A cornet's air turns back through 180° between its leadpipe and its main tuning slide, whose parallel axes are 100.5 mm apart. Measured from the mouth of the slide's fixed tube, which has a 12.03 mm bore and takes 3 mm of this piece, the leadpipe reaches 4 mm further toward the bow and ends 10.9 mm outside; a water key's nipple with a 3 mm hole sits on the outside of the turn, 26.5° round from the slide's end. A hook for the little finger is also fixed to the turn and may carry the whole instrument, 13 N; breath water collects here, and 3,000 are needed a year.

One tube can make the whole turn. Brass C260, 12 mm outside with a 0.5 mm wall, fits the slide's tube at one end, and its 11 mm bore slips over the 10.9 mm leadpipe at the other, so no ferrule is needed.

The centreline is a half circle of 50.25 mm radius, over four tube diameters, which bends easily. The leadpipe end has 4 mm of straight, the length of its overlap. The slide end has 7 mm, of which 3 mm enter the fixed tube.

A 3 mm drain is drilled through the outer wall under the nipple. When the player drops the bell by 26.5°, this is the lowest point of the turn.

For the hook, even 13 N on a 100 mm arm gives 1,300/50 = 26 MPa in the tube, so the wall needs no thickening.

The model, in FreeCAD:

```python
"""Front bow. The origin is on the leadpipe's axis, level with the mouth of the slide's fixed tube; x runs toward the bow, and the slide's axis is at y = -100.5."""

from math import cos, radians, sin

import FreeCAD as App
import Part
from FreeCAD import Vector

MAIN_TUBE = 12
WALL = 0.5
LAP = 3
LEFT_X = -24
PIPE_X = 76.5
MAIN_Z = 182.5
BOW_R, BOW_Z = (PIPE_X - LEFT_X) / 2, 178.5
BOW_START = MAIN_Z - BOW_Z
BOW_CENTRE = Vector(BOW_START, -BOW_R, 0)
KEY_ANGLE = 222.5
NIPPLE_ANGLE = -16
DRAIN_D = 3


def polar(radius, angle):
    return Vector(radius * cos(radians(angle)), radius * sin(radians(angle)), 0)


DRAIN_WAY = polar(1, KEY_ANGLE + NIPPLE_ANGLE + 90)

# Ring section where the bow starts
section = Part.makeFace(
    [
        Part.Wire(Part.makeCircle(r, Vector(BOW_START, 0, 0), Vector(1, 0, 0)))
        for r in (MAIN_TUBE / 2, MAIN_TUBE / 2 - WALL)
    ],
    "Part::FaceMakerBullseye",
)

pipe_leg = section.extrude(Vector(-BOW_START, 0, 0))
bow = section.revolve(BOW_CENTRE, Vector(0, 0, -1), 180)
slide_leg = section.translated(Vector(0, -2 * BOW_R, 0)).extrude(
    Vector(-BOW_START - LAP, 0, 0)
)
tube = bow.multiFuse([pipe_leg, slide_leg])

drain = Part.makeCylinder(
    DRAIN_D / 2, MAIN_TUBE, BOW_CENTRE + DRAIN_WAY * BOW_R, DRAIN_WAY
)

result = tube.cut(drain)
Part.show(result)
```
